This part carries a plate shear's lower blade, whose gap to the upper one starts at 0.1 mm. With x from mid-length, y rearward from the cut line and z up from the table, the 2600 × 80 × 20 mm blade has its back at y −20 and thirteen M12 screws at z 40, 204 apart; a fixed strip, 67 high, stands from y −95 to −60, and through it twelve M16 bolts push at x ±51 to ±1071 and twelve pull at x ±153 to ±1173, in steps of 204 at z 35, to shift the part by up to 1 mm. Twelve 66 mm clamping feet press with 22.6 kN each at y −62, x ±128, 384, 640, 896, 1072 and 1248, sheet slides in from the front at z 80, and cutting pushes the blade forward with up to 110 kN; make 60 a year.

The section is an upright, 36 mm thick and 80 high, with a lip forward at the top. The feet reach to y −95, 39 mm beyond the upright, so the 13 mm lip rests on the strip beneath them. Its front edge is bevelled 8 mm to lift a drooping sheet.

The pull bolts have M16 threads right through the upright; the push bolts bear on its plain face. C45 resists their tips better than mild steel.

Twelve M12 screws hold the part to the table. Their 18 mm heads sit in 20 mm counterbores over 14.5 mm holes, which gives the 1 mm of shift each way. The counterbores are 13 mm deep, so the heads lie 1 mm under the sheet, and all stand beside the feet, where a key reaches them.

A long, lopsided bar bows when it is cut. It is therefore rough milled, stress relieved and only then finished, to keep the blade's seat straight.

The part in FreeCAD (millimetres):

```python
"""Blade holder. It is screwed down to the table; its lip lies on the adjusting strip and takes the hold-downs' feet."""

import FreeCAD as App
import Part
from FreeCAD import Vector

X, Y, Z = Vector(1, 0, 0), Vector(0, 1, 0), Vector(0, 0, 1)
SIDES = (-1, 1)  # left, right


def row(count, pitch, middle=0):
    """Evenly spaced places about a middle."""
    return [middle + pitch * (k - (count - 1) / 2) for k in range(count)]


TABLE_TOP = 730
BLADE_L, BLADE_H, BLADE_T, BLADE_XS = 2600, 80, 20, row(13, 204)  # four cutting edges
HOLDER_FRONT, LIP_FRONT, LIP_T, LIP_LEAD = -56, -104, 13, 8
HOLDER_SCREWS = [(x, (HOLDER_FRONT - BLADE_T) / 2) for x in sorted(s * x for x in (70, *row(3, 204, 510), 846, 1122) for s in SIDES)]  # beside the hold-downs' feet
HOLDER_HOLE = 14.5
HOLDER_BORE = 20
HOLDER_SUNK = 13
ADJUST_Z = 765
PULL_XS = [s * x for x in row(6, 204, 663) for s in SIDES]
CLEAR = {3: 3.4, 4: 4.5, 5: 5.5, 6: 6.6, 8: 9, 10: 11, 12: 13.5, 16: 17.5, 20: 22}


def along_x(points, start, end):
    """Extrudes a section drawn in y and z."""
    corners = [Vector(start, y, z) for y, z in points]
    return Part.Face(Part.makePolygon(corners + corners[:1])).extrude(X * (end - start))


def span(size, middle=0):
    return middle - size / 2, middle + size / 2


def drill(shape, places, way, diameter, depth):
    return shape.cut([Part.makeCylinder(diameter / 2, depth, Vector(*at), way) for at in places])


def tap(shape, places, way, size, depth):
    """Tapped through holes, plain at the thread's diameter."""
    return drill(shape, places, way, size, depth)


def on_plane(z, places):
    return [(x, y, z) for x, y in places]


holder = along_x([(HOLDER_FRONT, 0), (-BLADE_T, 0), (-BLADE_T, BLADE_H), (LIP_FRONT + LIP_LEAD, BLADE_H), (LIP_FRONT, BLADE_H - LIP_LEAD), (LIP_FRONT, BLADE_H - LIP_T),
                  (HOLDER_FRONT, BLADE_H - LIP_T)], *span(BLADE_L))
holder = drill(holder, [(x, HOLDER_FRONT, BLADE_H / 2) for x in BLADE_XS], Y, CLEAR[12], -BLADE_T - HOLDER_FRONT)
holder = tap(holder, [(x, HOLDER_FRONT, ADJUST_Z - TABLE_TOP) for x in PULL_XS], Y, 16, -BLADE_T - HOLDER_FRONT)
holder = drill(holder, on_plane(BLADE_H, HOLDER_SCREWS), -Z, HOLDER_HOLE, BLADE_H)
holder = drill(holder, on_plane(BLADE_H, HOLDER_SCREWS), -Z, HOLDER_BORE, HOLDER_SUNK)

result = holder
Part.show(result)
```
